Two fittings on the 75 mm round wrist of a robot, a push button and a socket, each need a smooth surround that hands can't catch on. Each fitting screws radially into the wrist with an 8 mm thread. Its rim is 10 mm across, 3 mm high on the button and 6 mm on the socket, with its underside 1 mm above the wrist's surface, and it is the only thing that can hold the surround. From the fitting's axis the smooth wrist runs 26 mm toward the arm before a rubber ring begins. A light ring lies flush in it, from 6.5 to 15.5 mm from that axis. The surround mustn't turn when the fitting is tightened or pushed. People touch it daily, indoors, and it has to be flame-retardant. At two per robot that makes 2,000 a year.

The rim can clamp 1 mm of material, so the pad needs a thin floor under it and a taller body round it. That shape, 2,000 times a year, suits injection moulding in flame-retardant PC-ABS.

The pad is a slot shape, 30 by 15 mm and 4 mm high, with its top edge rounded 2 mm. The hole is 8.2 mm, with a 10.3 mm counterbore 3 mm deep. This leaves the 1 mm floor. The button's rim comes level with the pad, and the socket's stands 3 mm proud.

The back is hollowed to the wrist's 37.5 mm radius. At the long edges it reaches 0.76 mm down round the curve, so the pad can't turn about the fitting. The hole lies at one end, 7.5 mm from the tip; the other end reaches 22.5 mm toward the arm, short of the rubber ring. Each pad hides 15 mm of the light ring's 236 mm circumference. The body is solid and 4 mm thick, so sink marks are to be checked on first shots. Straight sides, and a straight hole and counterbore, would drag along the mould as the pad leaves it, so all of them have 1° of draft. The sides lean inward toward the top, and the hole and the counterbore widen toward it, the counterbore from 10.3 mm at its floor to 10.4 mm at its mouth.

CAD program (OpenSCAD, mm):

```openscad
// Tool pad. The rim of the button or socket clamps it, and its hollow back keeps it from turning.

$fn = 96;
eps = 0.01;

SMALL_D = 75;  // housing
PAD_LENGTH = 30;
PAD_WIDTH = 15;
PAD_HEIGHT = 4;
PAD_DRAFT = 1;  // degrees, to free the pad from its mould
PAD_FILLET = 2;
PORT_THREAD = 8;
PORT_RIM = 10;
PORT_SEAT = 1;

lean = tan(PAD_DRAFT);


// One round end of the pad; the sides lean inward toward the top.
module pad_end() {
    fillet_z = PAD_HEIGHT - PAD_FILLET;
    fillet_r = PAD_WIDTH / 2 - (fillet_z + 1) * lean - PAD_FILLET / cos(PAD_DRAFT);
    arc_steps = 24;
    rotate_extrude()
        polygon([
            [0, -1],
            [PAD_WIDTH / 2, -1],
            for (i = [0 : arc_steps])
                let (a = PAD_DRAFT + (90 - PAD_DRAFT) * i / arc_steps)
                [fillet_r + PAD_FILLET * cos(a), fillet_z + PAD_FILLET * sin(a)],
            [0, PAD_HEIGHT]
        ]);
}


// The wrist that the pad lies on: x runs along it toward the arm, z outward along the fitting's axis.
module pad_bed() {
    translate([0, 0, -SMALL_D / 2])
        rotate([0, 90, 0])
            cylinder(d = SMALL_D, h = 4 * PAD_LENGTH, center = true, $fn = 360);
}


// Hole and counterbore widen toward the mouth.
module port() {
    hole_r = (PORT_THREAD + 0.2) / 2;
    rim_r = (PORT_RIM + 0.3) / 2;
    rotate_extrude()
        polygon([
            [0, -1],
            [hole_r, -1],
            [hole_r + (PORT_SEAT + 1) * lean, PORT_SEAT],
            [rim_r, PORT_SEAT],
            [rim_r + (PAD_HEIGHT - PORT_SEAT + eps) * lean, PAD_HEIGHT + eps],
            [0, PAD_HEIGHT + eps]
        ]);
}


difference() {
    hull()
        for (x = [0, PAD_LENGTH - PAD_WIDTH])
            translate([x, 0, 0])
                pad_end();
    pad_bed();
    port();
}
```
